- Clamps a graduated dial to its spindle by hand. Slackened by a turn or so, it frees the dial to be set to zero.
- Datum: outer face of a spring washer, 12 mm across, that the knob presses on.
- Spindle end: M6 × 1 thread, from 1 to 7 mm beyond that face.
- The dial is squeezed between two faces, each rubbing at about 6 mm radius. It must not slip below 0.2 N m.
- Fingers only, several times a day; the dial's rim, 62.5 mm across, lies just behind.
- Quantity: 100 a year.

Can fingers clamp hard enough? About 0.3 N m on M6 gives 0.3 / (0.2 × 0.006) = 250 N. With a friction of 0.15 on two faces at 6 mm radius, that holds 0.45 N m, over twice what is asked.

The knob is turned from brass, which cuts cleanly and runs well on a steel thread, and is chromed against handling.

The grip is 16.5 mm across and 8 mm long, with a straight knurl. A neck of 13 mm, 5 mm long, holds it away from the dial so that fingertips get behind it, and covers the whole spring washer. The thread is 8.5 mm deep, 1.5 mm more than the spindle's end needs, so the knob always tightens on the washer and never on the bottom of its hole. At 13 mm overall the front stays closed.

The part in CadQuery (millimetres):

```python
"""Lock knob."""

import cadquery as cq

COARSE = {2.5: 0.45, 3: 0.5, 4: 0.7, 5: 0.8, 6: 1}
CHIP_ROOM = 2  # pitches drilled beyond the tap
CHAMFER = 0.5
FLUTE_D, FLUTE_DEPTH = 1.5, 0.2
TAIL_D = 6
KNOB_TAP = 8.5
KNOB_D, KNOB_L, KNOB_FLUTES = 16.5, 13, 48
KNOB_NECK_D = 13
KNOB_NECK = 5


def tapped(d, depth):
    """A tapped hole up from z = 0, with the drilled hole beyond it and its point."""
    drill_d = d - COARSE[d]
    drill_end = depth + CHIP_ROOM * COARSE[d]
    return (
        cq.Workplane("XZ")
        .polyline([
            (0, 0),
            (d / 2, 0),
            (d / 2, depth),
            (drill_d / 2, depth),
            (drill_d / 2, drill_end),
            (0, drill_end + 0.3 * drill_d),
        ])
        .close()
        .revolve(360, (0, 0), (0, 1))
    )


def knurl(d, flutes, z0, z1):
    flute = cq.Solid.makeCylinder(FLUTE_D / 2, z1 - z0)
    return (
        cq.Workplane("XY", origin=(0, 0, z0))
        .polarArray((d + FLUTE_D) / 2 - FLUTE_DEPTH, 0, 360, flutes)
        .eachpoint(lambda loc: flute.moved(loc))
    )


neck = (
    cq.Workplane("XY")
    .circle(KNOB_NECK_D / 2)
    .extrude(KNOB_NECK)
    .faces("<Z")
    .edges()
    .chamfer(CHAMFER)
)

head = (
    cq.Workplane("XY", origin=(0, 0, KNOB_NECK))
    .circle(KNOB_D / 2)
    .extrude(KNOB_L - KNOB_NECK)
    .edges("%CIRCLE")
    .chamfer(CHAMFER)
    .cut(knurl(KNOB_D, KNOB_FLUTES, KNOB_NECK, KNOB_L))
)

knob = head.union(neck).cut(tapped(TAIL_D, KNOB_TAP))

result = knob
```
